We need 60,000 a year of the inner half of a toy robot's right boot, which closes shin and foot round a wheel drive. Positions are (mm behind the knee axis, mm above the floor); depths are inboard of the seam plane.

The outer half offers 4.8 mm spigots, which reach 1.2 mm inboard of the seam, with 1.82 mm pilot holes at (−26.5, 73), (0, 90), (−35.5, 24.5) and (26, 41). A 2 mm drive plate, centred on the seam, is clamped at the last two, where the spigots pass through it and reach 2.2 mm inboard of the seam. At the knee (0, 90) the thigh's tongue swings ±16°. It spans from 3 mm outboard to 13 mm inboard, with a bore of 8.15 mm as far as depth 5 and 8.35 mm beyond. A 3 × 24 mm dowel at (11, 90), its middle at depth 5, carries a 3 mm thick link.

The motor housing, 24 mm across at (4.75, 45), reaches depth 22.5. The sole's top edge runs (−59, 25.5), (−24, 11), (47, 13). The other leg may come up to depth 38. The knee takes 67 N fore and aft.

This side faces the other leg, so it is the place for the screw heads. The half is injection moulded in ABS with 1.8 mm walls and drawn inboard, away from the seam.

Each of the four posts has a 4.95 mm socket for the outer half's spigot and a 5.2 mm well for a 2.3 × 8 mm screw, with 1.8 mm of plastic under the head.

The knee post fills most of the tongue's width. It is 7.9 mm across at the seam and widens with draft, which the stepped bore allows for. The well makes it a tube. Even if it took the 67 N alone, at the tongue's middle and 15.2 mm from its root in the side wall, the moment would be 67 × 15.2 = 1018 N mm, or about 22 MPa, which ABS carries, as it yields near 40 MPa. An upright web joins the post to the top wall; it braces the post against vertical load and is not counted here.

The dowel's post ends 0.2 mm from the link and takes in 10.3 mm of the pin, the first 0.5 mm of it in a lead-in. The foot reaches about 33 mm inboard, inside the 38 mm allowed.

CAD program (CadQuery, mm):

```python
"""Right inner boot, built as the left one and mirrored at the end.
In the result the seam is at x = -38, with +x inboard; the knee axis is at y = 3, with +y to the rear; the floor is at z = 0."""

import math
import cadquery as cq

WALL = 1.8
DRAFT = 0.8  # degrees, on ribs, seats and cut ends
FLANK_DRAFT, END_DRAFT = 0.035, 0.02  # slopes of the shells' flanks and ends
LEG_Y = 3
KNEE_Z = 90
THIGH_SEAM, BOOT_SEAM = 33, 38
SHIN = [(29, -10, 33, 23), (38, -17.5, 36, 26), (51, -27.5, 37.5, 28.5), (62, -32, 36.5, 29), (74, -32.3, 33, 28.5), (84, -30.5, 27.5, 26.3),
        (90.5, -28.6, 23.5, 23.8), (96.5, -26.5, 21.5, 19.5)]
SHIN_CORNERS = (0.38, 0.38, 0.4, 0.45)
TOE_MARK = (-43.2, 27.4)
KNEE_STEP = -21.5, 91.5  # above this height the shin plate steps back to the knee
KNEE_EAR, KNEE_EAR_FACE = [(-8.5, 90, 6), (-3.5, 79.5, 6), (9.5, 79.5, 6), (13.5, 91, 6), (3, 103.5, 4.5)], 22  # outline; depth of the face
KNEE_SCOOP, KNEE_SCOOP_FLOOR = [(-3, 104), (-5, 76.5, 5), (14, 76.5, 9), (25, 91), (25, 104)], 20.5  # round the inner ear
INSTEP, INSTEP_FRONT, INSTEP_DEPTH = 39.6, -14, 23.5  # the channel between shin and foot: its top, and the neck in it
ANKLE_RING_D, ANKLE_RING_FLOOR = 34.4, 25  # sunk round the inner ankle cover
GROOVE_W, GROOVE_T = 1, 0.45
CALF_LINE = [(-3.4, 79), (-5.7, 68), (-2.4, 57), (5, 44.5)]  # on the inner shin
TOE_LINE = [(-30, 17), (-54, 27)]  # under the toe cap
TOE = (0.3, 0.45, 0.36, 0.35)
FOOT = [(8, -50, 45.8, 33.6, TOE), (13, -50, 45.6, 33, TOE), (22, -48.8, 44.3, 29.3, TOE), (29, -44.5, 40.5, 26.3, (0.24, 0.36, 0.35, 0.4)), (33.5, -37.5, 36.5, 24.6, (0.18, 0.28, 0.35, 0.5)),
        (36, -24, 33, 22, (0.18, 0.28, 0.35, 0.5)), (37, -13, 30, 19, 0.3)]
WELT = [(-56, 25.5), (-21, 11), (50, 13)]
ANKLE, ANKLE_FACE, DISC_D = (8, 30.5), 29.5, 21  # centre; depth of the cover
CLEAR_D, WELL_D = 2.5, 5.2
WELL_POST_D = 7.9
SPIGOT_D, SPIGOT_L, SEAT = 4.8, 1.2, 1.8
PLAY = 0.2
FRAME_T = 2
FRAME_EYES = [(-32.5, 24.5), (29, 41)]
LINK_OFFSET = 11
LINK_T = 3
EYE_LEAD = 0.5
LINK_Y = LEG_Y + LINK_OFFSET
LINK_PIN_D, LINK_PIN_L, LINK_POST_D = 3, 24, 6.2  # dowel pin ISO 2338, seated in both halves of the boot
TONGUE_X = 8
SHIN_SCREW = (-23.5, 73)
BOOT_FIXINGS = [(SHIN_SCREW, 0), ((LEG_Y, KNEE_Z), 0), *((eye, FRAME_T) for eye in FRAME_EYES)]  # screw; gap for a plate clamped between the posts


def x(depth):
    """The place of a depth measured inboard from the seam."""
    return BOOT_SEAM - depth


def full_row(row):
    corners = row[4] if isinstance(row[4], tuple) else (row[4],)
    return (*row[:4], *(corners * 4)[:4], row[5] if len(row) > 5 else 0.64)


def flowing(rows, step=0.2):
    """Close rows on curves that pass through the given ones and never overshoot them."""
    rates = [[(v - u) / (b[0] - a[0]) for u, v in zip(a, b)] for a, b in zip(rows, rows[1:])]
    inner = [[2 * p * q / (p + q) if p * q > 0 else 0 for p, q in zip(a, b)] for a, b in zip(rates, rates[1:])]
    slopes, out = [rates[0], *inner, rates[-1]], []
    for a, b, p, q in zip(rows, rows[1:], slopes, slopes[1:]):
        h = b[0] - a[0]
        count = max(round(h / step), 2)
        for t in (i / count for i in range(count)):
            out.append([(1 + 2 * t) * (1 - t) ** 2 * u + t * (1 - t) ** 2 * h * m + t * t * (3 - 2 * t) * v + t * t * (t - 1) * h * n for u, v, m, n in zip(a, b, p, q)])
    return out + [list(rows[-1])]


def hollowed(rows, wall, closed):
    """The rows of the room inside: it stops short of a closed end and runs past an open one."""
    out = []
    for k, row in enumerate(rows):
        if closed[0] and row[0] < rows[0][0] + wall or closed[1] and row[0] > rows[-1][0] - wall:
            continue
        near = [(r, math.sqrt(wall ** 2 - (r[0] - row[0]) ** 2)) for r in rows[max(k - 20, 0):k + 21] if abs(r[0] - row[0]) < wall]
        low, high, top = max(r[1] + w for r, w in near), min(r[2] - w for r, w in near), min(r[3] - w for r, w in near)
        if high - low > 2 and top > 1:
            out.append([row[0], low, high, top, *row[4:]])
    past = lambda a, b: [u + (u - v) * 0.6 / abs(a[0] - b[0]) for u, v in zip(a, b)]
    return [past(out[0], out[1])] * (not closed[0]) + out + [past(out[-1], out[-2])] * (not closed[1])


def spaced(rows, pitch):
    """Rows at even distances along the surface."""
    run = [0]
    for a, b in zip(rows, rows[1:]):
        run.append(run[-1] + math.hypot(b[0] - a[0], max(abs(b[i] - a[i]) for i in (1, 2, 3))))
    count, out = max(round(run[-1] / pitch), 5), []
    for s in (run[-1] * i / count for i in range(count + 1)):
        k = min(sum(r <= s for r in run), len(rows) - 1)
        t = (s - run[k - 1]) / (run[k] - run[k - 1])
        out.append([u + (v - u) * t for u, v in zip(rows[k - 1], rows[k])])
    return out


def arch(row, tilt, lean, foot):
    """The closed wire of one half section; its flanks lean in for draft and start at the height foot."""
    station, low, high, top, low_u, low_h, high_u, high_h, full = row
    mid, half = (low + high) / 2, (high - low) / 2
    corners = [(low, top * (1 - low_h)), (low + half * low_u, top), (high - half * high_u, top), (high, top * (1 - high_h))]
    between = [(low, foot), *(((a[0] + b[0]) / 2, (a[1] + b[1]) / 2) for a, b in zip(corners, corners[1:])), (high, foot)]
    poles = [(m[0] + (c[0] - m[0]) * full, m[1] + (c[1] - m[1]) * full) for k, c in enumerate(corners) for m in between[k:k + 2]]
    poles = [(mid + (u - mid) * (1 - min(lean / half, 0.4 / top) * h), h) for u, h in (between[0], *poles, between[-1])]
    p = [cq.Vector(x(h), u, station + tilt * h) for u, h in poles]
    # The curve passes midway between the poles of neighbouring corners, along the line that joins them
    knots = [p[0], *((p[i] + p[i + 1]) * 0.5 for i in (2, 4, 6)), p[9]]
    tangents = [(p[1] - p[0]) * 3, *((p[i + 1] - p[i]) * 1.5 for i in (2, 4, 6)), (p[9] - p[8]) * 3]
    curve = cq.Edge.makeSpline(knots, tangents=tangents, parameters=[0, 1, 2, 3, 4], scale=False)
    return cq.Wire.assembleEdges([curve, cq.Edge.makeLine(p[9], p[0])])


def sculpted(rows, wall=0.0, closed=(True, True), pitch=3.5, foot=0.4, crown=END_DRAFT):
    """A smooth half body through rows, drafted from the seam and reaching a little past it.
    With wall: the room inside. crown: the slope of the ends."""
    fine = flowing([full_row(r) for r in rows])
    rows = spaced(hollowed(fine, wall, closed) if wall else fine, pitch)
    first, last, wires = rows[0][0], rows[-1][0], []
    for k, row in enumerate(rows):
        a, b = rows[max(k - 1, 0)], rows[min(k + 1, len(rows) - 1)]
        steep = min(math.hypot(1, max(abs(b[1] - a[1]), abs(b[2] - a[2])) / (b[0] - a[0])), 3)
        share = (row[0] - first) / (last - first)
        tilt = crown * (closed[0] * (1 - share) - closed[1] * share)
        wires.append(arch(row, tilt, FLANK_DRAFT * steep, -foot - wall / 4))
    return cq.Solid.makeLoft(wires)


def grown(points, by):
    """A polygon with every side moved outward."""
    turn = math.copysign(1, sum(a[0] * b[1] - b[0] * a[1] for a, b in zip(points, [*points[1:], points[0]])))
    out = []
    for a, b, c in zip([points[-1], *points], points, [*points[1:], points[0]]):
        m, n = (cq.Vector(q[1] - p[1], p[0] - q[0]).normalized() * turn for p, q in ((a, b), (b, c)))
        shift = (m + n) * (by / (1 + m.dot(n)))
        out.append((b[0] + shift.x, b[1] + shift.y, *(r + by if r + by > 0.2 else 0.2 for r in b[2:])))
    return out


def outline(level, points):
    """A closed wire square to x through (y, z) or (y, z, corner radius)."""
    spots, ends = [cq.Vector(level, p[0], p[1]) for p in points], []
    for k, p in enumerate(points):
        back, on = ((spots[i] - spots[k]).normalized() for i in (k - 1, (k + 1) % len(points)))
        half = back.getAngle(on) / 2
        r = p[2] if len(p) > 2 else 0
        crown = (back + on).normalized() * (r / math.sin(half) - r) if r else cq.Vector()
        ends.append((spots[k] + back * (r / math.tan(half)), spots[k] + crown, spots[k] + on * (r / math.tan(half)), r))
    edges = []
    for (a, m, b, r), after in zip(ends, [*ends[1:], ends[0]]):
        edges += ([cq.Edge.makeThreePointArc(a, m, b)] if r else []) + [cq.Edge.makeLine(b, after[0])]
    return cq.Wire.assembleEdges(edges)


def prism(start, end, points, draft):
    """An outline drawn along x from start to end; it widens on its way."""
    far = grown(points, abs(end - start) * math.tan(math.radians(draft)))
    return cq.Solid.makeLoft([outline(start, points), outline(end, far)], True)


def oblong(u0, u1, v0, v1):
    return [(u0, v0), (u1, v0), (u1, v1), (u0, v1)]


def pin(start, end, at, d, draft=0.0):
    """A round bar along x, d across at start; with draft it widens on its way."""
    length = abs(end - start)
    place = cq.Vector(start, *at), cq.Vector(math.copysign(1, end - start), 0, 0)
    if draft:
        return cq.Solid.makeCone(d / 2, d / 2 + length * math.tan(math.radians(draft)), length, *place)
    return cq.Solid.makeCylinder(d / 2, length, *place)


def below_welt(lift=0.0):
    """Drawn both ways from the seam; it narrows on its way."""
    reach = 45
    points = [*((y, z + lift) for y, z in WELT), (WELT[-1][0], -5), (WELT[0][0], -5)]
    far = grown(points, -reach * math.tan(math.radians(DRAFT)))
    return cq.Solid.makeLoft([outline(x(reach), far), outline(x(0), points), outline(x(-reach), far)], True)


def shin_skin(wall=0.0):
    return sculpted([(*row, SHIN_CORNERS, 0.8) for row in SHIN], wall, pitch=4)


def foot_skin(wall=0.0):
    return sculpted(FOOT, wall, (False, True), 3.5, 1.2, crown=0.05)


def groove(line, under):
    """A line seen from the side, sunk as far as the skin under it."""
    steps = [(cq.Vector(*b) - cq.Vector(*a)).normalized() for a, b in zip(line, line[1:])]
    across = [cq.Vector(m.y + n.y, -m.x - n.x) * (GROOVE_W / 2 / (1 + m.dot(n))) for m, n in zip([steps[0], *steps], [*steps, steps[-1]])]
    edges = [(y + s * n.x, z + s * n.y) for s in (1, -1) for (y, z), n in list(zip(line, across))[::s]]
    return prism(x(-0.2), x(36), grown(edges, -0.2), 0.6).cut(under)


def boot_skin(wall=0.0):
    """Shin and foot in one, with knee ear and ankle cover."""
    shin, foot = shin_skin(wall), foot_skin(wall)
    if not wall:
        foot = foot.cut(groove(TOE_LINE, foot_skin(GROOVE_T)))
        shin = shin.cut(groove(CALF_LINE, shin_skin(GROOVE_T)))
    step_y, step_z = KNEE_STEP[0] + wall, KNEE_STEP[1] - wall
    shin = shin.cut(cq.Solid.makeLoft([outline(x(depth), [(-45, step_z - drop), (step_y + back, step_z - drop), (step_y + back + 1, 105), (-45, 105)])
                                       for depth, drop, back in ((-2, 0, -0.3), (30, 1.5, 6.5))], True))
    neck_points = grown([(-5, INSTEP_FRONT - 0.2), (INSTEP_DEPTH, INSTEP_FRONT + 0.8), (INSTEP_DEPTH, 8), (-5, 8)], -wall)
    neck = (
        cq.Workplane("XY", origin=(0, 0, 20))
        .polyline([(x(depth), y) for depth, y in neck_points])
        .close()
        .extrude(30)
        .edges("|Z and <X")
        .edges("<Y")
        .fillet(7 - wall)
    )
    shin = shin.cut(prism(x(-2), x(32), grown(oblong(-45, -6, 25, INSTEP), wall), DRAFT).cut(neck.val()))
    body = shin.fuse(foot)
    body = body.cut(prism(x(KNEE_SCOOP_FLOOR - wall), x(32), grown(KNEE_SCOOP, wall), 3), pin(x(ANKLE_RING_FLOOR - wall), x(36), ANKLE, ANKLE_RING_D + 2 * wall, 2))
    face, r = ANKLE_FACE - wall, DISC_D / 2 + 1.5 - 0.45 * wall
    profile = [(face, 0), (face, r), (23.5 - wall * 0.7, 16.8 - wall * 0.75), (10, 17.4 - wall), (10, 0)]
    cover = (
        cq.Workplane("XZ", origin=(0, *ANKLE))
        .polyline([(x(depth), -r) for depth, r in profile])
        .close()
        .revolve(360, (0, 0, 0), (1, 0, 0))
    )
    ear = prism(x(KNEE_EAR_FACE - wall), x(1), grown(KNEE_EAR, -wall - 0.3), 1)
    return body.fuse(cover.val(), ear)


def make_left_inner_boot():
    link_at = (LINK_Y, KNEE_Z)
    slot_end = THIGH_SEAM - (TONGUE_X + PLAY)
    link_face, pin_end = THIGH_SEAM - (LINK_T / 2 + PLAY), THIGH_SEAM - (LINK_PIN_L / 2 + PLAY)

    # Toe lozenge and the ankle's button
    lozenge = (
        cq.Workplane(cq.Plane(origin=(BOOT_SEAM, *TOE_MARK), xDir=(-1, 0, 0), normal=(0, -1, 0)))
        .moveTo(9.5, 0)
        .lineTo(-1, 0)
        .lineTo(-1, 3.3)
        .lineTo(6.6, 2.95)
        .radiusArc((9.5, 0), 3.1)
        .close()
        .revolve(360, (0, 0, 0), (1, 0, 0))
    )
    button = pin(x(ANKLE_FACE + 1), x(ANKLE_FACE - 0.5), ANKLE, DISC_D - 2, 45)
    boot = cq.Workplane(obj=boot_skin()).union(lozenge).union(button)

    # Upright webs tie the posts of knee and link pin to the top wall, against vertical load
    inside = [pin(link_face, x(30), link_at, LINK_POST_D, 0.55)]
    inside += [pin(x(gap / 2 or -2), x(45), at, WELL_POST_D, 0.55) for at, gap in BOOT_FIXINGS]
    inside += [prism(slot_end, x(30), oblong(y - half, y + half, low, 102), 0.55) for y, half, low in ((LEG_Y, 1.2, KNEE_Z), (LINK_Y, 1, KNEE_Z - 7))]
    boot = boot.cut(cq.Workplane(obj=boot_skin(WALL).cut(*inside)))

    past_seam = cq.Workplane("YZ", origin=(BOOT_SEAM, 0, 100)).rect(600, 600).extrude(300)
    boot = boot.cut(past_seam).cut(below_welt(0.05))

    # The mouth for the thigh's tongue and the link
    boot = boot.cut(prism(slot_end, x(-3), oblong(-10.5, LINK_Y + 4.8, KNEE_Z + 4.3, 110), 0.55))

    holes = [pin(link_face + 1, pin_end, link_at, LINK_PIN_D + 0.03), pin(link_face - EYE_LEAD, link_face + 0.1, link_at, LINK_PIN_D + 0.03, 30)]
    for at, gap in BOOT_FIXINGS:
        tip = gap / 2 + SPIGOT_L
        holes += [
            pin(x(tip), x(-1), at, SPIGOT_D + 0.15, 0.55),
            pin(x(tip + SEAT), x(50), at, WELL_D, 0.55),
            pin(x(tip + SEAT + 0.5), x(tip - 0.5), at, CLEAR_D),
        ]
    for hole in holes:
        boot = boot.cut(hole)
    return boot


piece = make_left_inner_boot()

result = piece.mirror("YZ")
```
